- Closes the top of an 800 × 580 mm robot base and is the seat for a flat-bottomed module. One person must be able to lift it off.
- Datum: centre of the base.
- Below: two cross beams with M5 threads at x = ±212, y = ±55 and ±165, and M8 threads at x = ±212, y = ±225 for the module's bolts.
- Corners: four bumpers with arms 179 mm long. Their rims stand up round the plate, inner face 3.4 mm inside the base's outline, corner radius about 45 mm. M4 screws come up from below at 155 and 18 mm from the two edges, both ways round.
- A 56 × 30 mm docking socket rises through at x = 120, y = 0.
- Load: 3.1 kN from the module, mostly over the beams.
- Indoors, edges in reach of hands; 1,000 a year.

The load goes almost straight down into the beams, so the plate is mainly clamped between them and the module. I make it of 5 mm aluminium: about 6 kg, an easy lift, and the edges that stay in sight need no paint. It is laser-cut, then countersunk and tapped.

Nothing may stand above the top face, so the eight M5 beam screws are countersunk; their heads need about 3 mm of the 5. The module's bolts pass through 9 mm holes into the beams and put no load on threads in the aluminium. The bumper screws do thread into the plate, with 4.5 mm of M4 each.

At each corner the outline steps in by 3.8 mm to lie inside the bumper's rim. Between the bumpers it runs out to the full 800 × 580 mm. The socket's window is 60 × 34 mm, 2 mm clear all round. Cut edges are broken by 0.3 mm.

The part in CadQuery (millimetres):

```python
"""Top plate."""

import cadquery as cq

LENGTH, WIDTH = 800, 580
TOP_T = 5
SIDES = (-1, 1)  # left, right; also front, rear
CLEAR_HOLE = {3: 3.4, 4: 4.5, 5: 5.5, 6: 6.6, 8: 9, 10: 11}  # ISO 273, medium
SINK = 2.24  # head of an ISO 10642 screw over its thread
BUMPER_ARM = 179
BUMPER_R = 48
BUMPER_INSET = 3.8  # the top plate lies inside the bumper's rim
BUMPER_SCREWS = ((155, 18), (18, 155))
BEAM_SCREW_X, BEAM_SCREWS, MODULE_BOLT_Y = 212, (-165, -55, 55, 165), 225
INTERFACE, INTERFACE_WINDOW = (120, 0), (60, 34)  # the base's socket stands up through the top plate and the module's floor


def both_ways(half):
    """The points of an outline from its half at +x."""
    return [*half, *[(-p[0], p[1]) for p in reversed(half)]]


def corners(x, y):
    return sorted({(i * x, j * y) for i in SIDES for j in SIDES})


def from_corner(points):
    """Points given from a corner inward, at all four corners."""
    return [p for a, b in points for p in corners(LENGTH / 2 - a, WIDTH / 2 - b)]


x, y, arm, inset = LENGTH / 2, WIDTH / 2, BUMPER_ARM + 0.5, BUMPER_INSET
quarter = [(x, y - arm - 6), (x - inset, y - arm), (x - inset, y - inset), (x - arm, y - inset), (x - arm - 6, y)]
plate = (
    cq.Workplane("XY")
    .polyline(both_ways([*[(px, -py) for px, py in reversed(quarter)], *quarter]))
    .close()
    .extrude(TOP_T)
    .edges("|Z")
    .filter(lambda e: abs(e.Center().x) > x - BUMPER_R and abs(e.Center().y) > y - BUMPER_R)
    .fillet(BUMPER_R - inset)
)
plate = (
    plate.faces(">Z")
    .workplane(origin=(0, 0, TOP_T))
    .pushPoints([(s * BEAM_SCREW_X, v) for s in SIDES for v in BEAM_SCREWS])
    .cskHole(CLEAR_HOLE[5], SINK * 5, 90)
    .pushPoints(corners(BEAM_SCREW_X, MODULE_BOLT_Y))
    .hole(CLEAR_HOLE[8])
    .pushPoints(from_corner(BUMPER_SCREWS))
    .hole(4)  # M4
)
window = (
    cq.Workplane("XY", origin=(*INTERFACE, 0))
    .box(*INTERFACE_WINDOW, TOP_T, centered=(True, True, False))
    .edges("|Z")
    .fillet(4)
)

result = plate.cut(window)
```
